- Closes the slide-in battery of a toy drone for good, and gives fingers a hold to pull it out.
- Datum, mm: middle of the battery's lower nose edge, y toward the tail, z up.
- Tray: 27.8 × 62.5, rim at z 11. Inner walls at x ±12.9, narrowing to ±12.8 lower down. Windows 3.4 wide at y 9.3 and 57, upper edge z 3.85.
- The tunnel's roof passes at z 12.2.
- Charging board: stands from y 2.4 to 3.4, and must not tip backward.
- Charge lamp: at (−11, 4.2), to be seen from above.
- Latch tab: 10 wide, top z 1.6, leaves through a 12-wide opening in the tail. It must rise 1 to let go, but not be overbent.
- 200,000 a year. No tools to close it.

Four hooks close it with one push. Each is 8.5 mm long and about 1.1 mm thick at the root, with a barb that bites about 0.5 mm under its window's edge. Going in, it strains by 1.5 × 1.1 × 0.53 ÷ 7.2² = 1.7%, which ABS accepts once.

The plate is 1 mm thick, so it ends at z 12.0, under the tunnel's roof. It is open above each barb. Fingers of the mould pass through there and form the barb's upper face, so the lid needs no slides.

At the tail a lip 18 mm wide runs out 4.5 mm for the fingers. Under it a skirt fills the tray's opening and ends 1.4 mm above the latch tab. The tab can rise far enough to let go, and then stops. A small fence backs the charging board, and a 1.5 mm hole shows the lamp.

The part in FreeCAD (millimetres):

```python
"""Battery lid."""

import math
import FreeCAD as App
import Part
from FreeCAD import Vector

WALL = 1
RIB_DRAFT = 0.6
GAP = 0.1
BATTERY = (27.8, 62.5, 12)
HOOKS, HOOK, BARB = (9.3, 57), (3, 8.5), 0.6
LATCH_Y = (47, 67)
LATCH_WIDTH = 10
LATCH_T = 1.6
LATCH_ROOM = 1.4
ENTRY, LAMP_AT, LAMP_HOLE = 0.7, (-11, 4.2), 1.5  # chamfer on the nose's upper edge; the charging lamp shows through the lid
CHARGE_BOARD = (25.4, 9.8, 1)
CHARGE_BOARD_Y = 2.4
BOARD_FENCE = (-9, 4)
FENCE_H = 1.3
GRIP_WIDTH = 18


def block(x0, x1, y0, y1, z0, z1):
    return Part.makeBox(x1 - x0, y1 - y0, z1 - z0, Vector(x0, y0, z0))


def across(points, half):
    """A profile on a plane, drawn out to both sides."""
    wire = Part.makePolygon([p - half for p in points + points[:1]])
    return Part.Face(wire).extrude(half * 2)


def prism(x0, x1, y0, y1, z0, z1, taper):
    """A rectangle at z0, drawn to z1 and narrowing on the way."""
    inset = abs(z1 - z0) * math.tan(math.radians(taper))
    front = across([Vector(x0, 0, z0), Vector(x1, 0, z0), Vector(x1 - inset, 0, z1), Vector(x0 + inset, 0, z1)], Vector(0, 100, 0))
    side = across([Vector(0, y0, z0), Vector(0, y1, z0), Vector(0, y1 - inset, z1), Vector(0, y0 + inset, z1)], Vector(100, 0, 0))
    return front.common(side)


def rib(x0, x1, y0, y1, root, tip):
    """A rib that has this outline at its tip and grows toward its root."""
    return prism(x0, x1, y0, y1, tip, root, -RIB_DRAFT)


def twice(shape):
    """A feature at +x, and its mirror image."""
    return [shape, shape.mirror(Vector(0, 0, 0), Vector(1, 0, 0))]


TRAY_TOP = BATTERY[2] - WALL
HOOK_X = BATTERY[0] / 2 - WALL - 1.5 * GAP
BARB_Z = TRAY_TOP - HOOK[1] + 1.3


def board_fence(low, high):
    back = CHARGE_BOARD_Y + CHARGE_BOARD[2] + GAP / 2
    return block(*BOARD_FENCE, back, back + WALL, low, high)


def nose_chamfer(z, way):
    """On the nose's lower (1) or upper (-1) edge."""
    return across([Vector(0, 0, z), Vector(0, ENTRY, z), Vector(0, 0, z + way * ENTRY)], Vector(100, 0, 0))


def hook_relief(y):
    """The lid is open over each barb, at +x."""
    return block(HOOK_X, BATTERY[0], y - HOOK[0] / 2, y + HOOK[0] / 2, BARB_Z, BATTERY[2] + 1)


low = TRAY_TOP - HOOK[1]
lid = block(-BATTERY[0] / 2, BATTERY[0] / 2, 0, BATTERY[1], TRAY_TOP, BATTERY[2])
lid = lid.makeFillet(1.2, [e for e in lid.Edges if e.BoundBox.ZLength > WALL / 2])
lamp_hole = Part.makeCylinder(LAMP_HOLE / 2, WALL + 2, Vector(*LAMP_AT, TRAY_TOP - 1))
lid = lid.cut(nose_chamfer(BATTERY[2], -1)).cut(lamp_hole)
for y in HOOKS:
    for relief in twice(hook_relief(y)):
        lid = lid.cut(relief)
    profile = [(HOOK_X - WALL - 0.1, TRAY_TOP), (HOOK_X - WALL + 0.1, low), (HOOK_X - 0.1, low), (HOOK_X + BARB, BARB_Z - 0.3),
               (HOOK_X + BARB, BARB_Z), (HOOK_X + 0.06, BARB_Z), (HOOK_X, TRAY_TOP)]
    hook = across([Vector(x, y, z) for x, z in profile], Vector(0, HOOK[0], 0))
    hook = hook.common(prism(HOOK_X - 3, HOOK_X + 3, y - HOOK[0] / 2, y + HOOK[0] / 2, TRAY_TOP, low, RIB_DRAFT))
    lid = lid.multiFuse(twice(hook))
half = LATCH_WIDTH / 2 + WALL - 2 * GAP
lid = lid.multiFuse([
    board_fence(TRAY_TOP - FENCE_H, TRAY_TOP),
    # A lip to pull it by, and a skirt that shuts the tail and ends the tab's stroke
    block(-GRIP_WIDTH / 2, GRIP_WIDTH / 2, BATTERY[1] - WALL, LATCH_Y[1], TRAY_TOP, BATTERY[2]),
    rib(-half, half, BATTERY[1] - WALL - GAP, BATTERY[1] - GAP, TRAY_TOP, LATCH_T + LATCH_ROOM),
])

result = lid.removeSplitter()
Part.show(result)
```
